Dust and grit must not enter a robot's hull between its side plate and the sheet panels that end just short of it.

- The gap is 1.4 mm wide. It follows the side plate's edge, with corners at (±266, 38), (±303, 75), (±303, 156) and (±287, 172) mm from the hull's middle and the ground, rounded to 4 mm.
- The floor, 3 mm thick, fills z 40 to 43 between x -264 and 264. A 2 mm sheet laps under each of its ends, and from there on lies flush with the profile.
- From z 43 upward, bars and rails on the floor butt straight on the side plate.
- So do four 10 mm square bars, turned 45°, centred at (±289.6, 159.5) and (±282.5, 64.4).
- Between x -272 and 272 the deck lies on the plate's top edge and leaves no gap.
- The hull is taken apart for repairs. Four a year.

I choose a soft strip that the panels' edges press into: 2 mm foam sheet, squeezed to 1.4, which is 30%. It is laser cut in one piece, so there are no joints at the corners, and four a year need no cutting die. Glued to the side plate, it comes away with it.

The strip is 5 mm wide. That covers the floor's edge and the sheets lapped under its ends, from z 38 to 43, and stops where the bars and rails begin. Foam under a bar's end would hold the side plate off and spoil the hull's width, so the strip is notched for the four slanting bars.

Along the deck it is left out, from x -272 to 272. The result is an open frame that runs down the nose, along the floor's edge and up the tail.

CAD program (build123d, mm):

```python
"""Side gasket, drawn lying flat: the brief's height z is y here, and the foam's thickness runs along z."""

import math
from build123d import *

HULL_X = 303
SKID_Z = 38
DECK_Z = 175
BROW_Z, CHIN_Z = 156, 75  # the upright part of nose and tail
DECK_T = 3
SKIN_T = 2
DECK_X = 282
LAP = 10
GASKET_W = 5
GASKET_T = 2
BAR = 10
BROW_SCREW, CHIN_SCREW = 12, 22  # along the slopes, from the upright part
CUT = Mode.SUBTRACT


def polar(radius, angle, centre=(0, 0)):
    return centre[0] + radius * math.cos(math.radians(angle)), centre[1] + radius * math.sin(math.radians(angle))


def brow(along, depth=0):
    """x and z of a point on the tail's upper slope; the nose is its mirror image."""
    return polar(depth, 225, polar(along, 135, (HULL_X, BROW_Z)))


def chin(along, depth=0):
    return polar(depth, 135, polar(along, 225, (HULL_X, CHIN_Z)))


END_BARS = [brow(BROW_SCREW, SKIN_T + BAR / 2), chin(CHIN_SCREW, SKIN_T + BAR / 2)]


def hull_outline():
    top = DECK_Z - DECK_T
    half = [(HULL_X - CHIN_Z + SKID_Z, SKID_Z), (HULL_X, CHIN_Z), (HULL_X, BROW_Z), (HULL_X - top + BROW_Z, top)]
    with BuildSketch() as outline:
        Polygon(*half, *[(-x, z) for x, z in half[::-1]], align=None)
        fillet(vertices(), 2 * SKIN_T)
    return outline.sketch


with BuildPart() as gasket:
    with BuildSketch():
        add(hull_outline())
        offset(amount=-GASKET_W, mode=CUT)
        with Locations((0, DECK_Z)):
            Rectangle(2 * (DECK_X - LAP), 2 * BAR + 2, mode=CUT)
        with Locations(*[(s * x, z) for s in (-1, 1) for x, z in END_BARS]):
            Rectangle(BAR, BAR, rotation=45, mode=CUT)
    extrude(amount=GASKET_T)

result = gasket.part
```
